We need 60 shelves a year for the left side of a felling head's column, to close the hood from below and carry two oil connections. The origin is the saw spindle at the underside of the head, with the front toward -y. The shelf is welded to a column side at x 140 and, forward of y -20, to a column wing at x 200. The hood's side stands on it at x 297 to 300, height 620, back to y 300. At y -71 the hood turns 45° inward, and its lower edge rises 62 mm over the next 80 mm forward. An M10 screw holds the hood at (282, 282). Two M30 bulkhead fittings pass through at (195, 245) and (245, 245), each with a hose pulling down with up to 200 N. Lugs below, at (250, 152), have 25 mm holes that are reamed from above after welding.

The hood's lower edge is level and then rises, so the shelf is one 10 mm S355 plate, laser cut and bent once by 38°. The level part has its top at height 620. The front ramp is 105 mm long and trimmed at an angle to follow the hood's corner. A notch lets the plate pass round the column wing, so it can be welded to both column faces.

The two hoses bend the plate at the column with 200 x (105 + 55) = 32 Nm. Even if only 100 mm of its length carries that, the stress is 19 MPa.

The fittings get 31 mm holes, 1 mm over their thread, and the hood screw an 11 mm hole. A 32 mm hole over the lugs lets the 25 mm reamer through, so their holes can be finished in line with the shelf already welded in.

CAD program (CadQuery, mm):

```python
"""Left shelf."""

import math
import cadquery as cq

COLUMN_X = 200
COLUMN_WING_Y = -20
CHEEK_X, CHEEK_T = 130, 10  # inner face
SHELF_Z, SHELF_T, SHELF_X, SHELF_REAR, SHELF_BEND_Y, SHELF_RISE = 620, 10, 305, 303, -80, 38
ANCHOR = (250, 152)
REAMER_WAY = 32  # in each shelf, over the lugs' holes
HOOD_SCREW = (282, 282)
BULKHEAD_X = (245, 195)
BULKHEAD_Y = 245
PIPE_THREAD = (30, 2, 14)
CHEEK_OUT = CHEEK_X + CHEEK_T
CLEAR = {3: 3.4, 5: 5.5, 6: 6.6, 8: 9, 10: 11, 12: 13.5, 16: 17.5}


def polar(r, angle, about=(0, 0)):
    return about[0] + r * math.cos(math.radians(angle)), about[1] + r * math.sin(math.radians(angle))


def shelf(*drilled):
    """The left shelf under the hood, with holes (diameter, x, y); its front rises along the hood's facet."""
    ramp, rim, root = 105, 12, COLUMN_X + 14
    radius = 15  # inside the bend
    slope = cq.Plane(origin=(0, SHELF_BEND_Y, SHELF_Z), xDir=(1, 0, 0), normal=(0, *polar(1, 90 - SHELF_RISE)))

    bend = (SHELF_BEND_Y, SHELF_Z)
    tip = polar(ramp, 180 - SHELF_RISE, bend)
    under_tip = polar(SHELF_T, 270 - SHELF_RISE, tip)
    under_bend = (SHELF_BEND_Y - SHELF_T * math.tan(math.radians(SHELF_RISE / 2)), SHELF_Z - SHELF_T)
    mid_x = (CHEEK_OUT + SHELF_X) / 2
    part = (
        cq.Workplane("YZ")
        .workplane(offset=CHEEK_OUT)
        .polyline([(SHELF_REAR, SHELF_Z), bend, tip, under_tip, under_bend, (SHELF_REAR, SHELF_Z - SHELF_T)])
        .close()
        .extrude(SHELF_X - CHEEK_OUT)
        .edges(cq.selectors.NearestToPointSelector((mid_x, *bend)))
        .fillet(radius)
        .edges(cq.selectors.NearestToPointSelector((mid_x, *under_bend)))
        .fillet(radius + SHELF_T)
    )

    # round the wing of the column, and the corner of the hood
    openings = (
        cq.Workplane("XY")
        .polyline([(CHEEK_OUT, COLUMN_WING_Y), (CHEEK_OUT, -200), (COLUMN_X, -200), (COLUMN_X, COLUMN_WING_Y)])
        .close()
        .polyline([(SHELF_X, SHELF_BEND_Y + 7 + rim), (SHELF_X - rim, SHELF_BEND_Y + 7), (SHELF_X - rim, -200), (SHELF_X, -200)])
        .close()
    )
    for d, x, y in ((CLEAR[10], *HOOD_SCREW), (REAMER_WAY, *ANCHOR), *drilled):
        openings = openings.moveTo(x, y).circle(d / 2)
    part = part.cut(openings.extrude(2 * SHELF_Z))

    corner = (
        cq.Workplane(slope)
        .polyline([(SHELF_X - rim, -7), (root, -ramp), (SHELF_X, -ramp)])
        .close()
        .extrude(-SHELF_T)
    )
    return part.cut(corner)


result = shelf(*[(PIPE_THREAD[0] + 1, x, BULKHEAD_Y) for x in BULKHEAD_X])
```
